Two M12 bolts at the back of a tamping rammer's foot pass through a hollow plastic body, which must not carry their preload, so each needs a piece that takes it from face to face. The faces are parallel and 61.95 mm apart: above, a cast aluminium flange that yields at about 185 MPa, with a 13 mm hole; below, a steel plate with a flat 17.9 mm across round a 13 mm hole. Each bolt is tightened to 55 Nm (about 23 kN), blows add up to 3.8 kN, wet soil gets in, and 6,000 pieces are needed a year.

The aluminium face decides the outside diameter. With a 13 mm bore for the bolt, a 20 mm tube has 181 mm² of end face, so 26.7 kN presses the flange with 147 MPa. An 18 mm tube would have 122 mm² and press with 219 MPa, above the flange's yield.

At the lower end only the ring between 13 and 17.9 mm touches, about 118 mm². That makes 226 MPa, which S355 steel bears.

The piece is a plain length of tube, sawn to 61.95 mm, tumbled to take off the burrs and zinc plated against the wet. It has no shoulder or chamfer and can go in either way up.

The model, in OpenSCAD:

```openscad
// Rear spacer.

$fn = 96;

LEAN = 13;
CLEAR_12 = 13;
PLATE_T = 6;
SEAT_Z = 64;
BOLT_Y = 63;
DIMPLE = 7;
SPACER_D = 20;

BOLT_HEAD_Z = (3.5 - BOLT_Y * sin(LEAN)) / cos(LEAN);
REAR_SPACER_L = SEAT_Z - BOLT_HEAD_Z - DIMPLE - PLATE_T;
eps = 0.01;

module tube(outside, inside, length) {
    difference() {
        cylinder(d = outside, h = length);
        translate([0, 0, -eps])
            cylinder(d = inside, h = length + 2 * eps);
    }
}

tube(outside = SPACER_D, inside = CLEAR_12, length = REAR_SPACER_L);
```
